Four nuts hold a porcelain bushing on its tank, and one part has to spread their force onto four loose clamping pieces and keep those pieces in place. That part is yours.

Take the bushing's axis and the pieces' top faces as datums. M10 studs stand on a 123 mm circle, 90° apart. Each carries a 20 mm washer and pulls 7.5 kN. A clamping piece surrounds each stud; its heel reaches 15.95 mm outward from the stud's centre and 6.5 mm down. It tips under load and pushes outward with about 4 kN, which your part must hold.

The part is fitted from below over a porcelain collar of up to 111.2 mm, because the sheds above are 158 mm wide. It stands outdoors, and part of the fault current passes through it to the studs. 20,000 a year.

One blank, drawn to a shallow pan, gives both the flat top for the nuts and a rim to hold the heels. In 2 mm stainless 304 it needs no coating outdoors.

The bore is 112 mm, since the ring must pass the largest collar. The body is 140 mm across, with a lobe of 18 mm radius round each stud. Inside the rim that leaves 16 mm, so each heel sits against it with 0.05 mm of play. The rim is 8 mm deep overall and meets the top in a 5 mm radius, which the drawing needs.

An 11 mm stud hole on this circle would just touch the bore and leave no metal between. I therefore open the holes into the bore as slots. Bore and slots are pierced after drawing, so the drawing cannot distort them.

I estimate that the rim gives way near 6 kN, against 4 kN in use. That is to be tested.

The model, in CadQuery:

```python
"""Fixing ring, about the bushing's axis. Its flat top is at z = 0, so the clamping pieces' top faces lie at z = -2."""

from math import acos, atan2, cos, degrees, radians, sin

import cadquery as cq

STUD_CIRCLE, STUD_HOLE = 123, 11
STUD_ANGLES = (45, 135, 225, 315)
RING_D = 140
RING_BORE = 112
RING_T = 2
RING_H = 8
LOBE_R, LOBE_BLEND, RING_EDGE = 18, 20, 5
STUD_R = STUD_CIRCLE / 2


def polar(radius, angle, centre=(0, 0)):
    return (
        centre[0] + radius * cos(radians(angle)),
        centre[1] + radius * sin(radians(angle)),
    )


def pan(plan, top, depth, edge):
    """The room that a pressing fills or covers: its plan hanging from top, with a rounded upper edge."""
    return plan.extrude(-depth).edges(">Z").fillet(edge).translate((0, 0, top))


def ring_plan(inset=0):
    ring_r, lobe_r, blend = RING_D / 2 - inset, LOBE_R - inset, LOBE_BLEND + inset
    step = 360 / len(STUD_ANGLES)

    # where the blends touch the ring and the lobe, as angles from the stud's own radius
    reach = ring_r + blend
    ring_at = degrees(
        acos((reach**2 + STUD_R**2 - (lobe_r + blend) ** 2) / (2 * reach * STUD_R))
    )
    x, y = polar(reach, ring_at)
    lobe_at = degrees(atan2(y, x - STUD_R))

    plan = cq.Workplane("XY").moveTo(*polar(ring_r, STUD_ANGLES[0] - step + ring_at))
    for angle in STUD_ANGLES:
        stud = polar(STUD_R, angle)
        plan = (
            plan.threePointArc(
                polar(ring_r, angle - step / 2), polar(ring_r, angle - ring_at)
            )
            .tangentArcPoint(polar(lobe_r, angle - lobe_at, stud), relative=False)
            .threePointArc(
                polar(lobe_r, angle, stud), polar(lobe_r, angle + lobe_at, stud)
            )
            .tangentArcPoint(polar(ring_r, angle + ring_at), relative=False)
        )
    return plan.close()


bore = cq.Workplane("XY").circle(RING_BORE / 2).extrude(-RING_H)
stud_holes = (
    cq.Workplane("XY")
    .polarArray(STUD_R - STUD_HOLE / 2, STUD_ANGLES[0], 360, len(STUD_ANGLES))
    .slot2D(2 * STUD_HOLE, STUD_HOLE)  # the stud holes open into the bore
    .extrude(-RING_H)
)

result = (
    pan(ring_plan(), 0, RING_H, RING_EDGE)
    .cut(pan(ring_plan(RING_T), -RING_T, RING_H, RING_EDGE - RING_T))
    .cut(bore)
    .cut(stud_holes)
)
```
